This cover closes one side of a plasma asher's lower frame and lets cooling air in. One person must be able to take it off for service.

- The opening is 750 mm wide and 950 mm high.
- Below, two 6 mm pegs stand 250 mm either side of the middle, 12.5 mm behind the frame's face. They rise 8 mm, and their 12 mm collars carry the cover 2 mm above the rail.
- Above, two shouldered screws (shoulder 7 x 18 mm, head 13 mm) enter seats 18 mm from the corner's edges and 19 mm behind the frame's face. The seats may be 1.5 mm out of place.
- A safety switch presses on the inside, 62 mm from the right edge, seen from outside, and 18 mm from the top. Keep that spot flat and closed.
- Mains wiring at 230 V lies behind the cover, so it must be earthed. A lead from the frame plugs on to a 6.3 mm blade on the inside, 110 mm from the right edge, seen from outside, and 18 mm from the top.
- Air enters 580 to 910 mm above the opening's lower edge. Falling drops must stay out.
- Nothing may stand more than 30 mm out from the frame.
- 60 a year.

A cover this large needs its weight carried while its screws go in. It weighs about 7 kg (0.76 m² x 1.2 mm of steel), so it stands on the two pegs and needs screws only at the top. Two 7 mm holes in its lower flange drop over the 6 mm pegs. Its top must lean out meanwhile: the pegs stand 6 mm above their collars, and the gap above the cover is only 2 mm.

The pegs don't keep it upright. Its centre of gravity lies about 2 mm behind the frame's face, the collars begin 6.5 mm behind it, and the switch pushes outward too. So keep a hand on the top whenever neither screw is in, or the cover tips out.

It is 1.2 mm DC01 sheet, 746 x 946 mm, which leaves 2 mm all round. Four flanges stiffen it. They are 18 mm deep, the length of the screws' shoulders, and reach the seats with the face 1 mm below the frame's.

The screw holes are 10 mm wide. Around a 7 mm shoulder they allow 1.5 mm each way, and the 13 mm head still covers them.

Nine louvres, each 75 mm long, lie in three rows within the height given for air. They open downward, so drops run off, and stand 4 mm out from the frame.

A turret punch makes the holes and the louvres, and a press brake folds the edges. At 60 a year, a die for the whole cover wouldn't pay. The cover is powder-coated. The coat insulates, so the earthing blade, a bought piece that the program leaves out, is spot-welded on first and masked.

The part in CadQuery (millimetres):

```python
"""Lower side cover.

The origin is the middle of its outer face, 1 mm behind the frame's. Seen from outside, x points right, y up and z out.
FLOOR_Z (the opening's lower edge), SPLIT_Z and LOUVRE_Z are heights over the ground.
"""

import cadquery as cq

SIDES = (-1, 1)
DEPTH = 800
SPLIT_Z = 1120  # the chamber cabinet stands on the rack here
TUBE = 25
SPAN_Y = DEPTH - 2 * TUBE
FLOOR_Z = 145
COVER_T, COVER_FLANGE = 1.2, 18
COVER_GAP, COVER_SINK = 2, 1
PAN_GAP = 0.2  # between the flanges at a folded corner
COVER_SCREW_IN = 18  # from the corner of the opening
COVER_HOLE = 10  # under its head, a screw floats 1.5 each way for the welded frame's tolerance
PEG_D = 6
PEG_X = 250
LOUVRE_L, LOUVRE_W, LOUVRE_H, LOUVRE_PITCH = 75, 15, 5, (180, 75)
LOUVRE_Z = 953  # lower lip of the middle row


def bent(across, long, deep, t):
    """A sheet along y with its outer face on z = 0 and two flanges folded down, inside radius t."""
    base = cq.Workplane("XY", origin=(0, 0, -deep))
    inner = base.box(across - 2 * t, long, deep - t, centered=(True, True, False)).edges("|Y and >Z").fillet(t)
    outer = base.box(across, long, deep, centered=(True, True, False)).edges("|Y and >Z").fillet(2 * t)
    return outer.cut(inner)


def folded_pair(across, along, deep, t):
    reach = along / 2 - t - PAN_GAP
    flanges = (
        cq.Workplane("XY", origin=(0, 0, -deep))
        .pushPoints([(s * (across - t) / 2, 0) for s in SIDES])
        .rect(t, 2 * reach)
        .extrude(deep - 2 * t)
    )
    return bent(across, along - 4 * t, deep, t).union(flanges)


def pan(w, h, deep, t):
    """A sheet with its outer face on z = 0 and four flanges folded down, which meet at their inner corners."""
    ends = folded_pair(h, w, deep, t).rotate((0, 0, 0), (0, 0, 1), 90)
    return folded_pair(w, h, deep, t).union(ends)


LOWER_H = SPLIT_Z - TUBE - FLOOR_Z
LOWER_MID = FLOOR_Z + LOWER_H / 2


def cover_screws(w, h):
    """The lower side covers stand on pegs, and have screws in the upper corners only."""
    return [(s * (w / 2 - COVER_SCREW_IN), h / 2 - COVER_SCREW_IN) for s in SIDES]


def cover(w, h):
    screw_holes = (
        cq.Workplane("XY")
        .pushPoints(cover_screws(w, h))
        .circle(COVER_HOLE / 2)
        .extrude(-COVER_T)
    )
    return pan(w - 2 * COVER_GAP, h - 2 * COVER_GAP, COVER_FLANGE, COVER_T).cut(screw_holes)


def louvre_hood():
    """The hood stands highest at its lip on y = 0, and falls to the other three sides."""
    wedge = (
        cq.Workplane("YZ")
        .polyline([(0, 0), (LOUVRE_W, 0), (0, LOUVRE_H)])
        .close()
        .extrude(LOUVRE_L / 2, both=True)
    )
    bottom, top = LOUVRE_L / 2, LOUVRE_L / 2 - LOUVRE_H
    front = (
        cq.Workplane("XZ")
        .polyline([(-bottom, 0), (bottom, 0), (top, LOUVRE_H), (-top, LOUVRE_H)])
        .close()
        .extrude(-LOUVRE_W)
    )
    return wedge.intersect(front).solids().val()


def louvre_lips():
    return [(i * LOUVRE_PITCH[0], LOUVRE_Z - LOWER_MID + j * LOUVRE_PITCH[1]) for i in (-1, 0, 1) for j in (-1, 0, 1)]


lips, hood = louvre_lips(), louvre_hood()
hoods = cq.Workplane("XY").pushPoints(lips).eachpoint(lambda loc: hood.moved(loc))
peg_holes = (
    cq.Workplane("XZ")
    .workplane(offset=LOWER_H / 2 - 6)
    .pushPoints([(s * PEG_X, COVER_SINK - TUBE / 2) for s in SIDES])
    .circle((PEG_D + 1) / 2)
    .extrude(6)
)

result = (
    cover(SPAN_Y, LOWER_H)
    .union(hoods)
    .cut(hoods.translate((0, 0, -COVER_T)))
    .cut(peg_holes)
)
```
